Design the pull bolt of a tailstock clamp. A lever turns a cam, the cam lifts this bolt, and the bolt draws a disc up against the underside of the lathe's ways.

Heights are from the top of the ways. The cam is 16 in diameter, 1 off centre, on a horizontal axis at +28; it passes through the bolt and locks 42° before its highest point. The tailstock gives the bolt a vertical round pocket, 24 across, closed at +43. Downward, the bolt passes a 26 wide slot in ways 12 thick, then the disc, 8 thick with a 10.5 hole, and ends in an M10 lock nut 11.4 high, which is used to adjust where the lever locks.

The pull is 3.8 kN at each locking, thousands of times. 3,000 a year.

The bolt turns a 1 mm eccentric into a straight pull, so its eye must let the cam move sideways but not up and down. The slot is 18.4 mm wide for a cam that sweeps 18 mm, and 16.2 mm high, which leaves 0.2 mm of play.

I turn it in one piece from C45 bar, mill the eye and blacken it. The head is 23 mm across and 24 mm high, and clears the pocket's roof by about 2 mm at the top of the cam. The shank is 10 mm, ending 63 mm below the eye's centre, so the thread passes right through the lock nut.

At 3.8 kN the thread sees about 66 MPa and the two sides of the eye about 88 MPa of plain tension. The bridge over the cam and the sides are the tight places. The bridge is 3.9 mm thick and bends at about 300 MPa, as the sides, 2.3 mm thick at the middle, are too slender to hold its ends firmly. They bend with it, which brings their inner faces to roughly 300 MPa too. The eye needs an endurance test.

The part in CadQuery (millimetres):

```python
"""Tailstock cam bolt, upright, with the origin at its eye's centre, which is 28.6 above the ways when locked."""

from math import cos, radians
import cadquery as cq

way_z = 186
way_t = 12
cam_d, throw, eye, eye_head = 16, 1, (18.4, 16.2), 23
disc_t = 8
bolt_end = way_z - way_t - disc_t - 14
tail_cam_z = 28
tail_lever_angle = 48


def turned(outline):
    """Revolves an outline of (diameter, z) about z."""
    points = [(0, outline[0][1]), *[(d / 2, z) for d, z in outline], (0, outline[-1][1])]
    return cq.Workplane("XZ").polyline(points).close().revolve(360, (0, 0, 0), (0, 1, 0))


def eye_height(cam_z, before_top):
    """Height of a cam bolt's eye over the floor, with its cam locked so many degrees before the top."""
    return way_z + cam_z + throw * cos(radians(before_top)) - (eye[1] - cam_d) / 2


tail_eye_z = eye_height(tail_cam_z, 90 - tail_lever_angle)
tail_bolt_len = round(tail_eye_z - bolt_end)
eye_half = 12


def bolt_outline(length):
    return [(8, -length), (10, 1 - length), (10, -eye_half), (eye_head - 2, -eye_half), (eye_head, 1 - eye_half),
            (eye_head, eye_half - 1), (eye_head - 2, eye_half)]


bolt = turned(bolt_outline(tail_bolt_len)).cut(
    cq.Workplane("XZ").slot2D(*eye).extrude(eye_head, both=True)
)

result = bolt
```
